Design the gate that closes a round-ended slit, 222 × 32 mm, between two vacuum chambers. It must seal by one straight push. Depths count from the chamber's mounting face, gate shut.

- Slit centre: 133.5 mm. The seat, cut to your drawing, has faces at 116.5 and 149.5 mm.
- Seal: moulded-on FKM bead, 4.2 mm wide, 3 mm high, squeezed 0.6 mm.
- Two rod sleeves, 120 mm apart: mouths at 70 mm, socket floors at 56 mm. Sockets are 11.06 × 15.5 mm with 2.75 mm corner radii. An M8 screw clamps from above at 61.5 mm.
- Spring clips, 18 mm wide, pinch at 76.7 mm.
- Two 12 mm bumper pads underneath, 7 mm deep.

One bar gives 700 N across the gate, from either side; the push reaches 1,300 N. The gate must come off from inside after one turn of each screw. Pocket: 310 × 32 mm. Traces of WF6 and NF3. Yearly need: 400.

A straight push can load a whole seal loop only if every run faces forward. So the gate is stepped: one run on the front edge of a 5 mm blade, the other on a shoulder 33 mm behind. Sloping flanks join them and centre the gate on its seat. The width of 280 mm gives the seal room to turn at each end.

One bar bends the blade's root with 0.1 × 33²/2 ÷ (5²/6), about 13 MPa.

Two tongues, 10 × 11 mm, fit the flats between the sockets' corner radii. At the sleeve mouth each sees 350 N × 63 mm / 202 mm³, about 110 MPa, well under the yield of 6061-T6. The screw tip sits in a keep 0.5 mm deep; one M8 turn is 1.25 mm, so it comes clear. Grooves 0.25 mm deep catch the clips.

The blank is laser-cut from T651 plate, which the mill has stretched to relieve its stresses, so the thin blade stays flat. Relieving it by heat would cost the T6 strength that the tongues need. The step is open from one side for the cutter.

The model, in FreeCAD:

```python
"""Gate.

x = 0 is the face of the shoulder, 114 mm deep from the chamber's mounting face; the blade points to -x, deeper.
z = 0 is the middle of the thickness, and +z is up.
GATE_X, BELLOWS_X and NOSE_X count from a plane 14 mm outside the mounting face.
"""

import math

import FreeCAD as App
import Part
from FreeCAD import Vector

ROD_Y = 60
BELLOWS_X = -63
SLEEVE_L = 21
CLAMP_Z = 8.5
SOCKET_L = 14
NOSE_X = BELLOWS_X - SLEEVE_L
CLIP_T = 0.3
CLIP_LEG = [(0, 9), (-6.5, 5), (-11, 7.1)]
GATE_X, GATE_W, GATE_T, BLADE_T, STEP = -128, 280, 11, 5, 33
ROOT_Y, ROOT_R, TIP_Y, TIP_R = 132, 5, 101, 14
EAR_L, HIP_X, HIP_Y, BACK_X, BACK_Y = 12, 36, 110, 41, 76
TONGUE_W, TONGUE_R, KEEP_W, KEEP_DEPTH = 10, 3, 8, 0.5  # one turn lifts a gate screw out of its keep
DETENT_L, DETENT_W, DETENT_DEPTH = 22, 2, 0.25  # grooves under the clips
PAD_D = 12
PAD_X = 9
PAD_SEAT = 7
TONGUE_X, KEEP_X = NOSE_X + SOCKET_L - GATE_X, NOSE_X + CLAMP_Z - GATE_X
DETENT_X = NOSE_X - CLIP_T / 2 + CLIP_LEG[1][0] - GATE_X
SIDES = (-1, 1)
RODS = [(s * ROD_Y, 0) for s in SIDES]
BLADE_HALF = [(-STEP, -TIP_Y, TIP_R), (0, -ROOT_Y, ROOT_R)]
GATE_HALF = BLADE_HALF + [
    (0, -GATE_W / 2, 0), (EAR_L, -GATE_W / 2, 0), (HIP_X, -HIP_Y, 0), (BACK_X, -BACK_Y, 0),
    (BACK_X, -ROD_Y - TONGUE_W / 2, TONGUE_R), (TONGUE_X, -ROD_Y - TONGUE_W / 2, 1),
    (TONGUE_X, -ROD_Y + TONGUE_W / 2, 1), (BACK_X, -ROD_Y + TONGUE_W / 2, TONGUE_R)]


def both_halves(half):
    return half + [(x, -y, *rest) for x, y, *rest in reversed(half)]


def outline(corners, z):
    points = [Vector(x, y, z) for x, y, _ in corners]
    bends = []
    for i, (_, _, r) in enumerate(corners):
        corner = points[i]
        if not r:
            bends.append((corner, corner, corner))
            continue
        back = (points[i - 1] - corner).normalize()
        ahead = (points[(i + 1) % len(points)] - corner).normalize()
        half_angle = back.getAngle(ahead) / 2
        reach = r / math.tan(half_angle)
        middle = corner + (back + ahead).normalize() * (r / math.sin(half_angle) - r)
        bends.append((corner + back * reach, middle, corner + ahead * reach))
    edges = []
    for i, (start, middle, end) in enumerate(bends):
        edges.append(Part.LineSegment(bends[i - 1][2], start).toShape())
        if corners[i][2]:
            edges.append(Part.Arc(start, middle, end).toShape())
    return Part.Face(Part.Wire(edges))


def slot(x, y, z):
    r, h = DETENT_W / 2, DETENT_L / 2
    a, b = Vector(x + r, y - h + r, z), Vector(x + r, y + h - r, z)
    c, d = Vector(x - r, y + h - r, z), Vector(x - r, y - h + r, z)
    return Part.Face(Part.Wire([
        Part.LineSegment(a, b).toShape(),
        Part.Arc(b, Vector(x, y + h, z), c).toShape(),
        Part.LineSegment(c, d).toShape(),
        Part.Arc(d, Vector(x, y - h, z), a).toShape()]))


gate = outline(both_halves(GATE_HALF), -GATE_T / 2).extrude(Vector(0, 0, GATE_T))
gate = gate.cut(Part.makeBox(2 * STEP, GATE_W, GATE_T,
                             Vector(-2 * STEP, -GATE_W / 2, -GATE_T / 2 - BLADE_T)))
gate = gate.cut(Part.makeBox(KEEP_W, GATE_W, 2 * KEEP_DEPTH,
                             Vector(KEEP_X - KEEP_W / 2, -GATE_W / 2, GATE_T / 2 - KEEP_DEPTH)))
for y, _ in RODS:
    for s in SIDES:
        detent = slot(DETENT_X, y, s * GATE_T / 2 - DETENT_DEPTH)
        gate = gate.cut(detent.extrude(Vector(0, 0, 2 * DETENT_DEPTH)))
    gate = gate.cut(Part.makeCylinder(PAD_D / 2, PAD_SEAT, Vector(PAD_X, y, -GATE_T / 2)))

result = gate.removeSplitter()
Part.show(result)
```
